The tail drum of a belt conveyor is pushed out by an M16 screw on each side, and each screw needs a fixed abutment inside the side rail. The rail is a channel with its open side outwards. From the screw's axis, which runs along the channel, the web is 31 mm inboard, the flanges' edges 33 mm outboard, the lower flange 95 mm down and the upper one 68 mm up. The folds have an 8 mm inside radius. A 12 mm conduit passes with its centre 12 mm from the web and 15 mm above the lower flange. On the side away from the drum, a roller's M10 bolt has its head on the web, 44.5 mm above the screw's axis and with its centre 11 mm from the abutment's face. Belt tension loads each screw with 3.5 kN at rest and up to 5 kN when the drive peaks. Forty a year.

The screw's thread sets the thickness. Laser-cut S235 plate of 20 mm gives an M16 thread 1.25 diameters of length, and no separate nut has to be welded on.

The plate fills the channel, 64 × 163 mm, so it can be welded to the web and both flanges. Even if only the flanges held it, bending at the hole would be 5 kN × 95 × 68/163 = 198 N m. On the remaining 48 × 20 mm section that is about 62 MPa. The web is welded only on the side towards the drum: on the other side the corners of the roller bolt's head come within 2 mm of the plate, and a fillet would lie under them.

An 8 mm chamfer clears the upper fold. At the lower fold a notch 24 mm wide and 30 high does the same and lets the conduit through, with 6 mm free on either side. The hole is tapped square to the plate, so that the screw runs along the rail.

The model, in CadQuery:

```python
"""Stop plate."""

import cadquery as cq

WIDTH = 1300
FRAME_Z, BEAM_H = 380, 100
DECK_T = 6
DECK_Z = FRAME_Z + BEAM_H + DECK_T
RAIL_Y = 580
RAIL_H = 175
RAIL_T = 6
RAIL_R = 8
DRUM_Z = 587
TAKE_UP_Y = 617
STOP_T = 20
STOP_NOTCH = (24, 30)
RAIL_TOP, WEB_Y = DECK_Z + RAIL_H, RAIL_Y + RAIL_T


def channel_plate(notch):
    """A plate across the rail's channel, with the screw's axis as origin, x outwards and y up."""
    web, bottom, top = WEB_Y - TAKE_UP_Y, DECK_Z + RAIL_T - DRUM_Z, RAIL_TOP - RAIL_T - DRUM_Z
    edge = WIDTH / 2 - TAKE_UP_Y
    return (
        cq.Workplane("XY")
        .moveTo(edge, bottom)
        .lineTo(edge, top)
        .lineTo(web + RAIL_R, top)
        .lineTo(web, top - RAIL_R)
        .lineTo(web, bottom + notch[1])  # way for the conduit
        .lineTo(web + notch[0], bottom + notch[1])
        .lineTo(web + notch[0], bottom)
        .close()
    )


result = (
    channel_plate(STOP_NOTCH)
    .extrude(STOP_T)
    .faces(">Z")
    .workplane(origin=(0, 0, 0))
    .hole(16)
)
```
